Air at up to 0.7 MPa, from either side in turn, must not pass round the fixed block in a vane motor's chamber. The seal lives in a groove 1.6 mm wide that runs all round the block, its floor 1.4 mm from each surface to be sealed: a 24 mm bore, two floors 13 mm apart with 2 mm corner radii, and a polished 8 mm hub that turns against it, whose last 1.4 mm at each end is a rubber ring of the vane's seal, flush with the steel. The bore is split 2 mm from mid length, where both halves have a lead-in 0.3 mm deep and 1.2 mm long; the air is unoiled, grease is for life, and 3,000 are needed a year.

A closed NBR frame has no joint to leak, and stretches over the block into its groove. It is 1.5 mm thick, for 0.05 mm of play a side.

The hub rubs on it at every stroke, so drag matters as much as sealing. All round, the rim is a 60° wedge that ends in a 0.3 mm flat. It stands 0.18 mm beyond bore, floors and hub: 11% squeeze on a free height of 1.58 mm, on a narrow line.

The lead-ins at the split would be a bypass, so a small crest on the outer rim fills them. The opening is 5.2 × 10.2 mm, the size of the web at the groove's floor. The frame is compression moulded. Squeezed by 0.18 mm, the wedge touches over about 0.3 + 2 × 0.18 × tan 30° = 0.5 mm, which is 0.1 mm past the flat on each side. The parting therefore lies on one flank, 0.2 mm of thickness past the lip's flat, so that no flash lies on the sealing line; the rubber springs out of the 0.35 mm undercut that this leaves.

CAD program (build123d, mm):

```python
"""Stopper seal."""

from build123d import *

CHAMBER_D, CHAMBER_L, CHAMBER_CORNER = 24, 13, 2
CHAMBER_R = CHAMBER_D / 2
MOUTH, MOUTH_L = 0.3, 1.2  # lead-in of both halves of the bore at the split; a crest on the lip fills it
SPIGOT_L = 2
SEAL_SEAT, SQUEEZE = 1.4, 0.18  # the seal's fitted height over the groove's floor, and its squeeze (11%)
LIP_T, LIP_TIP, LIP_FLANK = 1.5, 0.3, 30  # the lip is a wedge that ends in a narrow flat
HUB_D = 8


def paddle(inner, gap):
    """The chamber's half section from x = inner outward, `gap` short of bore and floors."""
    with BuildSketch(Plane.XZ, mode=Mode.PRIVATE) as outline:
        with Locations((inner, 0)):
            Rectangle(CHAMBER_R - gap - inner, CHAMBER_L - 2 * gap, align=(Align.MIN, Align.CENTER))
        fillet(outline.vertices().group_by(Axis.X)[-1], CHAMBER_CORNER - gap)
    return outline.sketch


def lipped_paddle(inner):
    """A rubber plate from x = inner outward, its rim a wedge that stands SQUEEZE beyond bore, lead-ins and floors."""
    tip = CHAMBER_R + SQUEEZE
    with BuildPart(mode=Mode.PRIVATE) as plate:
        with BuildSketch(Plane.XZ):
            add(Plane.XZ.to_local_coords(paddle(inner, -SQUEEZE)))
            Polygon((tip, SPIGOT_L - MOUTH_L), (tip + MOUTH, SPIGOT_L), (tip, SPIGOT_L + MOUTH_L), align=None)
        extrude(amount=LIP_TIP / 2)
        extrude(plate.faces().sort_by(Axis.Y)[0], (LIP_T - LIP_TIP) / 2, taper=90 - LIP_FLANK)
        mirror(about=Plane.XZ)
    return plate.part


lip = lipped_paddle(HUB_D / 2 - SQUEEZE)
with BuildPart() as seal:
    add(lip)
    extrude(paddle(HUB_D / 2 + SEAL_SEAT, SEAL_SEAT), LIP_T, both=True, mode=Mode.SUBTRACT)

result = seal.part
```
